This piece carries the left track of a pool robot and closes the hull's side; 20,000 a year, under water. Datum: ground midway between the wheels; x forward, y left, z up, mm. Pairs are x/z.

- Wheel bushes, bore 20.2, tapering 0.75° a side outward, at ±95/82, y = 146.3 to 180.7; 4.2 end screws at y = 181. Track pull up to 90 N at y = 167.5.
- Idler, bore 9.2, same taper, at 53.3/61.4, y = 145.5 to 155.1; 3.5 screw.
- Drive shaft, 8, at 54.4/92.9, from a 22.1 tower ending at y = 136.5.
- Brush bearing, 62, at 133.8/44.5, against y = 141, its 21.4 neck reaching y = 143.5; 2.9 screws on radius 19 at 100° and 172°.
- Tub side at y = 132, bosses to 141: 3.5 screws at -135/55, -60/30, 60/30, 132/90. Water must not pass between.
- Shells, inner face y = 144, lower edge at z = 116 from x = -141 to 143, falling to 82 at the rear end and 104 at the front end: 3.5 screws at x = ±70, ±120, z = 128.
- Outer cover: 6.2 spigots at 0/56 and 0/108, seat y = 177; ledges at ±18/82, y = 166.

The track's pull bends two long axles, so everything follows from their roots. I mould the plate flat in PBT-GF30, which is stiff and takes up little water, with the axles along the mould's travel and tapered 0.75°.

Each axle is a tube, 20 outside and about 15 inside at its shoulder at y = 146. The 90 N act 21.5 further out: 90 × 21.5 / 523 mm³ = 3.7 MPa. The hollow keeps the walls near 2.4, so they cool evenly.

The plate itself is only 2.5 thick. Ribs 7.5 deep join the two axles and ring each root, so that the plate does not tilt under them. The idler's stub and the hollow posts for the outer cover stand on the outside, beside the axles.

A collar fits over the drive tower, which sets the gear centres, and a fork on the rearmost tub boss stops rotation. The four frame screws therefore have loose holes. A stepped rib reaches to within 0.2 of the tub and so all but shuts the gap to the water. Two clips catch the outer cover; holes in the plate let the mould form their barbs. Left open, these holes would let water past the stepped rib into the hull: 2 × 3.3 × 8 = 53 mm². So I cover each with a self-adhesive pad of closed-cell foam, 16 high, 10 wide and 2 thick, on the plate's inner face, where it has at least 3.3 all round to stick to. The pads go on before the frame is screwed to the tub, which hides them.

CAD program (build123d, mm):

```python
"""Left frame."""

import math
from build123d import *

WHEELBASE = 190
AXLE_X = WHEELBASE / 2
AXLE_Z = 82
HULL_Y = 147  # the hull's side, next to the track
WALL = 2.5
REAR_SEAM_Z = 82
FRONT_SEAM_Z = 104
SKIRT_SCREW_X, SKIRT_SCREW_Z = (-120, -70, 70, 120), 128
MODULE = 1.5
RING_TEETH, IDLER_TEETH, PINION_TEETH, BRUSH_TEETH = 86, 24, 18, 14
GEAR_Y = (147.5, 154.6)
FRONT_AXLE = (AXLE_X, AXLE_Z)
PINION_R, PINION_ANGLE = 42, 165
IDLER_R = MODULE * (RING_TEETH - IDLER_TEETH) / 2
PINION_TO_IDLER = MODULE * (IDLER_TEETH + PINION_TEETH) / 2
IDLER_ANGLE = PINION_ANGLE + math.degrees(math.acos((IDLER_R**2 + PINION_R**2 - PINION_TO_IDLER**2) / (2 * IDLER_R * PINION_R)))
BRUSH_ANGLE = -44
BRUSH_OFFSET = MODULE * (RING_TEETH - BRUSH_TEETH) / 2
STUB_D, STUB_END_Y = 20, 181
IDLER_STUB_D, IDLER_STUB_Y = 9, (145.5, 155.1)
PLAY = 0.3  # running fits between mouldings
SEAT_DRAFT = 0.75  # of moulded axles and the bores that run on them
JOURNAL_D = 16
END_BEARING_R = 31
END_BEARING_SCREWS = (100, 172)  # angles on a radius of 19
TUB_Y = 132
PLATE_Y = (141, 143.5)
CHEEK_R = 73.5
FRAME_SCREWS, FRAME_HOLE = [(-135, 55), (-60, 30), (60, 30), (132, 90)], 4.4
FRAME_RIB_Y, FRAME_RIB_R = 133.5, 17.5
DAM_X, DAM_Z = 73, (38, 102.5)  # the rib that shuts the gap between tub and frame
SIDE_COVER_POST_Z, SIDE_COVER_POST_Y, SIDE_COVER_SPIGOT = (56, 108), 177, 6.2
CLIP_X, CLIP_Y, CLIP_W = 17.5, 166, 8  # the frame's two clips for the side cover
SHAFT_D = 8
TOWER_D = 22.6


def slope(degrees):
    return math.tan(math.radians(degrees))


def less(depth):
    """What a moulded seat loses in radius over that depth."""
    return depth * slope(SEAT_DRAFT)


def polar(radius, degrees, centre=(0, 0)):
    return centre[0] + radius * math.cos(math.radians(degrees)), centre[1] + radius * math.sin(math.radians(degrees))


def shrunk(corners, inset):
    """A polygon with every side moved inward."""
    points = [Vector(*p) for p in corners]
    hand = math.copysign(1, sum(p.cross(q).Z for p, q in zip(points, points[1:] + points[:1])))
    normals = [Vector(0, 0, hand).cross(q - p).normalized() for p, q in zip(points, points[1:] + points[:1])]
    moved = [p + (normals[i - 1] + normals[i]) * (inset / (1 + normals[i - 1].dot(normals[i]))) for i, p in enumerate(points)]
    return [(p.X, p.Y) for p in moved]


def prism(axis, corners, a, b, radius=0, draft=0, inset=0):
    """A polygon drawn across an axis (X: y, z; Y: x, z; Z: x, y) and run from a to b along it; with draft it narrows toward b."""
    place = {"X": lambda u, v, w: (w, u, v), "Y": lambda u, v, w: (u, w, v), "Z": lambda u, v, w: (u, v, w)}[axis]

    def outline(at, step):
        face = Face(Wire.make_polygon([place(u, v, at) for u, v in shrunk(corners, step)]))
        return face.fillet_2d(max(radius - step, 0.3), face.vertices()) if radius else face

    if not draft:
        return Solid.extrude(outline(a, inset), place(0, 0, b - a))
    return Solid.make_loft([outline(a, inset).outer_wire(), outline(b, inset + abs(b - a) * slope(draft)).outer_wire()], ruled=True)


def oblong(u, v):
    """The corners of a rectangle between two values on each of its axes."""
    return [(u[0], v[0]), (u[1], v[0]), (u[1], v[1]), (u[0], v[1])]


def about(middle, size):
    return middle - size / 2, middle + size / 2


def rod(start, way, length, d, draft=0):
    """A cylinder from start along way; with draft it narrows as it goes."""
    plane = Plane(Vector(*start), z_dir=way)
    if not draft:
        return Solid.make_cylinder(d / 2, length, plane)
    return Solid.make_cone(d / 2, d / 2 - length * slope(draft), length, plane)


def pilot(start, way, length, screw):
    """The cored hole for a thread-forming screw."""
    return rod(start, way, length, PILOT[screw] + less(length), SEAT_DRAFT)


def turned(profile):
    """A closed line of (radius, z) revolved about Z."""
    return Solid.revolve(Face(Wire.make_polygon([(r, 0, z) for r, z in profile])), 360, Axis.Z)


SIDES = (-1, 1)  # right, left
PILOT = {2.9: 2.3, 3.5: 2.8, 4.2: 3.3}  # cored holes for thread-forming screws
CLEAR = {2.9: 3.3, 3.5: 3.9, 4.2: 4.6}
PINION = polar(PINION_R, PINION_ANGLE, FRONT_AXLE)
IDLER = polar(IDLER_R, IDLER_ANGLE, FRONT_AXLE)
BRUSH = polar(BRUSH_OFFSET, BRUSH_ANGLE, FRONT_AXLE)


def flank_y(z):
    return HULL_Y + 0.5 - (z - 30) * slope(0.6)


def cheek_outline(inset, y0, y1):
    """The lower outline of a side frame, drafted from y0 toward y1."""
    wires = []
    for y in (y0, y1):
        r, at = CHEEK_R - inset - abs(y - y0) * slope(1) * (-1 if inset else 1), lambda x, z, y=y: Vector(x, y, z)
        arcs = [Edge.make_three_point_arc(*(at(*polar(r, a, (side * AXLE_X, AXLE_Z))) for a in angles)) for side, angles in ((-1, (180, 225, 270)), (1, (270, 315, 360)))]
        top = [at(AXLE_X + r, AXLE_Z), at(AXLE_X + r - 3, 130), at(-AXLE_X - r, 130), at(-AXLE_X - r, AXLE_Z)]
        wires.append(Wire([*arcs, Edge.make_line(at(-AXLE_X, AXLE_Z - r), at(AXLE_X, AXLE_Z - r)), *(Edge.make_line(a, b) for a, b in zip(top, top[1:]))]))
    return Solid.make_loft(wires, ruled=True)


def clip_holes():
    """The holes in a left frame through which the mould forms the barbs of its clips; a foam pad on the plate's inner face then covers each."""
    return [prism("Y", oblong(sorted((way * (CLIP_X - 0.3), way * (CLIP_X + 3))), about(AXLE_Z, CLIP_W)), *PLATE_Y) for way in SIDES]


(inner, outer), out, into = PLATE_Y, (0, 1, 0), (0, -1, 0)
shoulder = GEAR_Y[0] - 1.2 - PLAY
low, high = DAM_Z
with BuildPart() as dam:  # so that the pump draws through the inlet, and not past the tub's side
    add(prism("Y", [(-170, low - 1), (DAM_X + 1, low - 1), (DAM_X + 1, high - 1), (175, high - 1), (175, high + 1), (DAM_X - 1, high + 1), (DAM_X - 1, low + 1), (-170, low + 1)], inner, TUB_Y + 0.2, draft=1))
    add(cheek_outline(WALL / 2, inner, TUB_Y), mode=Mode.INTERSECT)
with BuildPart() as clips:
    clip = [(-2.7, outer), (-0.3, outer), (0, CLIP_Y), (1.05, CLIP_Y), (1.05, CLIP_Y + 1), (-0.6, CLIP_Y + 4.5), (-1.8, CLIP_Y + 4.5)]
    add([prism("Z", [(way * (CLIP_X + out), y) for out, y in clip], *about(AXLE_Z, CLIP_W)) for way in SIDES])
    add(prism("Y", oblong((-30, 30), about(AXLE_Z, CLIP_W)), outer, CLIP_Y + 5, draft=0.6), mode=Mode.INTERSECT)
with BuildPart() as ribs:  # against the track's pull on the stub axles
    add([prism("Y", oblong((-AXLE_X, AXLE_X), about(AXLE_Z + way * (FRAME_RIB_R - 1), 2)), inner, FRAME_RIB_Y, draft=1) for way in SIDES])
    for x in (-AXLE_X, AXLE_X):
        add([prism("Y", oblong(about(x, 2), (AXLE_Z - CHEEK_R + 1.5, SKIRT_SCREW_Z + 12)), inner, FRAME_RIB_Y, draft=1), rod((x, inner, AXLE_Z), into, inner - FRAME_RIB_Y, 2 * FRAME_RIB_R + 1, 1)])
        add(rod((x, inner, AXLE_Z), into, inner - FRAME_RIB_Y, 2 * FRAME_RIB_R - 4, -1), mode=Mode.SUBTRACT)
    add(rod((PINION[0], inner, PINION[1]), into, inner - TUB_Y - 0.5, TOWER_D + 4.4, 1))  # a collar locates the frame on the motor box's tower, and a fork on the tub's rearmost boss
    add(rod((PINION[0], TUB_Y + 0.5, PINION[1]), out, inner - TUB_Y - 0.5, TOWER_D - 0.35, 0.75), mode=Mode.SUBTRACT)
    add(rod((PINION[0], TUB_Y + 0.5, PINION[1]), out, 0.6, TOWER_D + 0.85, 45), mode=Mode.SUBTRACT)
    add([prism("Y", oblong(about(FRAME_SCREWS[0][0], 8), about(FRAME_SCREWS[0][1] + way * 4.9, 2)), inner, inner - 3, draft=3) for way in SIDES])
with BuildPart() as frame:
    add([cheek_outline(0, inner, TUB_Y + 0.2), cheek_outline(0, inner, outer + 3)])
    add([cheek_outline(WALL, inner, TUB_Y), cheek_outline(WALL, outer, outer + 4)], mode=Mode.SUBTRACT)
    add(prism("Y", [(-200, 0), (200, 0), (200, FRONT_SEAM_Z - 0.3), (0, FRONT_SEAM_Z - 0.3), (0, REAR_SEAM_Z - 0.3), (-200, REAR_SEAM_Z - 0.3)], 120, 160), mode=Mode.INTERSECT)
    with BuildSketch(Plane.XZ.offset(-inner)):  # the plate behind the shells' skirts
        with Locations((0, AXLE_Z)):
            SlotCenterToCenter(WHEELBASE, 2 * (CHEEK_R - 5))
    extrude(amount=inner - outer)
    add([rod((BRUSH[0], inner, BRUSH[1]), into, 12, 2 * END_BEARING_R + 0.8, -1), rod((BRUSH[0], inner, BRUSH[1]), out, WALL, JOURNAL_D + 5.8), *clip_holes()], mode=Mode.SUBTRACT)
    add([dam.part, clips.part, ribs.part])
    add(rod((PINION[0], inner, PINION[1]), out, WALL, SHAFT_D + 2), mode=Mode.SUBTRACT)  # the drive shaft passes freely
    for x in (-AXLE_X, AXLE_X):  # stub axles
        stub = [(13.5, inner), (16, inner), (15, shoulder), (STUB_D / 2, shoulder), (STUB_D / 2 - less(STUB_END_Y - shoulder), STUB_END_Y - 0.8), (STUB_D / 2 - 1, STUB_END_Y), (PILOT[4.2] / 2, STUB_END_Y), (PILOT[4.2] / 2, STUB_END_Y - 12),
                (4, STUB_END_Y - 12), (4.2, STUB_END_Y - WALL), (7.1, STUB_END_Y - WALL), (7.6, shoulder - WALL), (13, shoulder - WALL)]
        add(rod((x, inner, AXLE_Z), out, WALL, 29), mode=Mode.SUBTRACT)
        add(Pos(x, 0, AXLE_Z) * Rot(-90, 0, 0) * turned(stub))
    foot, tip = IDLER_STUB_Y  # the idler's stub
    add([rod((IDLER[0], inner, IDLER[1]), out, foot - inner, 13, 1), rod((IDLER[0], foot, IDLER[1]), out, tip - foot, IDLER_STUB_D, SEAT_DRAFT)])
    add(pilot((IDLER[0], tip, IDLER[1]), into, tip - inner, 3.5), mode=Mode.SUBTRACT)
    add([rod((x, outer, SKIRT_SCREW_Z), out, flank_y(SKIRT_SCREW_Z) - WALL - outer - 0.04, 8) for x in SKIRT_SCREW_X] + [rod((x, inner, SKIRT_SCREW_Z), into, 6, 7.6, 1) for x in SKIRT_SCREW_X])
    for z in SIDE_COVER_POST_Z:  # hollow posts for the side cover
        add(rod((0, inner, z), out, SIDE_COVER_POST_Y - inner, 13.4, 1))
        add([rod((0, inner, z), out, SIDE_COVER_POST_Y - WALL - inner, 9.2, 1), rod((0, inner, z), out, 40, SIDE_COVER_SPIGOT + 0.2)], mode=Mode.SUBTRACT)
    holes = [(x, SKIRT_SCREW_Z, PILOT[3.5]) for x in SKIRT_SCREW_X] + [(x, z, FRAME_HOLE) for x, z in FRAME_SCREWS]
    holes += [(*polar(19, angle, BRUSH), CLEAR[2.9]) for angle in END_BEARING_SCREWS]
    add([rod((x, inner - 7, z), out, 11, d) for x, z, d in holes], mode=Mode.SUBTRACT)

result = frame.part
```
